A two-pole circuit breaker consists of two plastic cases side by side, each 18 mm wide and made of two halves. This piece, used at six places, holds all four halves together for life.
- It passes through holes that taper from 2.4 to about 2.2 mm in one half of each case and are 2.2 mm in the other. At one place it also carries the rail clip, whose holes are 2.1 mm.
- It bears on two seats that face outward, 32.4 mm apart. Each seat is at least 4.2 mm across and lies 1.8 mm below the breaker's side; its recess is 5.2 mm wide at the surface.
- Nothing may stand out beyond the 36 mm width, because other devices sit against both sides.
- Gas from a 15 kA fault pushes the halves apart. Its pressure is not known and is to be tested.
- The cases are glass-filled plastic and must not crack during assembly.
- Needed: 6,000,000 a year.

Six million a year, each a plain round shank with heads, suits cold heading from wire. C10C is soft enough to form one head in the header and the other in the breaker. That second head is spun over, because spinning forms it with far less force than a blow, and the seats are glass-filled plastic.

The shank is 2 mm, which enters the tightest hole, 2.1, with 0.1 to spare. Between the heads it measures 32.4, the distance between the seats.

Each head is 3.9 across, so it drops into the 4.2 seat and still bears on a ring at least 0.75 wide around the hole. It is 0.7 high in a recess of 1.8, which leaves it 1.1 below the breaker's side. Forming the second head uses about 8.1 mm3 / 3.14 mm2 = 2.6 mm of shank. Zinc plating protects the steel. Whether six hold against the fault gas is to be tested.

The part in OpenSCAD (millimetres):

```openscad
// Rivet.

$fn = 96;

PITCH = 18;
HALF = PITCH / 2;
RIVET_D = 2;
RIVET_HEAD = 3.9;
RIVET_HEAD_H = 0.7;
RIVET_SEAT = 7.2;

module turned(profile) {
    rotate_extrude()
        polygon(profile);
}

function rivet_profile() =
    let (grip = HALF + RIVET_SEAT)
    [
        [0, grip + RIVET_HEAD_H],
        [RIVET_HEAD / 2 - 0.2, grip + RIVET_HEAD_H],
        [RIVET_HEAD / 2, grip + RIVET_HEAD_H - 0.2],
        [RIVET_HEAD / 2, grip],
        [RIVET_D / 2, grip]
    ];

head = rivet_profile();

turned(concat(head, [for (i = [len(head) - 1 : -1 : 0]) [head[i][0], -head[i][1]]]));
```
